- Purpose: support the tread of a small rubber tyre that holds no air, so that it keeps its shape under load.
- Rim: 48.6 mm seat, 22.4 mm wide, between lips of 51 mm.
- Tyre, inside: 58.6 mm across at the crown, flat over 16 mm, then curving in. Its beads leave 18.4 mm between them.
- The part goes over one of the rim's lips before the tyre does. It must not wander sideways or rattle.
- Wheel load: 13 N steady, 40 N in bumps, at up to 365 turns a minute.
- Indoors, dry.
- Quantity: 6,000 a year.

The space to fill is a plain ring, so a slice of extruded foam tube does it, with no mould.

The outside is 58.6 mm, the tyre's inner crown. The width is 16 mm: it supports the whole flat of the crown and leaves 1.2 mm to each bead.

The bore is 47.4 mm, 1.2 mm less than the rim's seat. The foam therefore grips the rim and doesn't wander. Stretching also pushes its outside up to 0.6 mm into the tyre, which takes out any rattle. To pass the 51 mm lip the bore must open by about 8 %, which soft foam does by hand.

The foam's hardness decides how far the tyre squashes at 13 N. That has to be found by test.

CAD program (OpenSCAD, mm):

```openscad
// Tyre liner.

$fn = 192;

TYRE_D = 65;
RIM_SEAT_R = 24.3;
TYRE_WALL = 2;
TREAD_DEPTH = 0.7;
LINER_R = TYRE_D / 2 - TREAD_DEPTH - TYRE_WALL - 0.5;
LINER_W = 16;
LINER_BORE_R = RIM_SEAT_R - 0.6;  // stretched onto the rim
eps = 0.01;

module tube(outside, bore, length) {
    difference() {
        cylinder(d = outside, h = length);
        translate([0, 0, -eps])
            cylinder(d = bore, h = length + 2 * eps);
    }
}

tube(outside = 2 * LINER_R, bore = 2 * LINER_BORE_R, length = LINER_W);
```
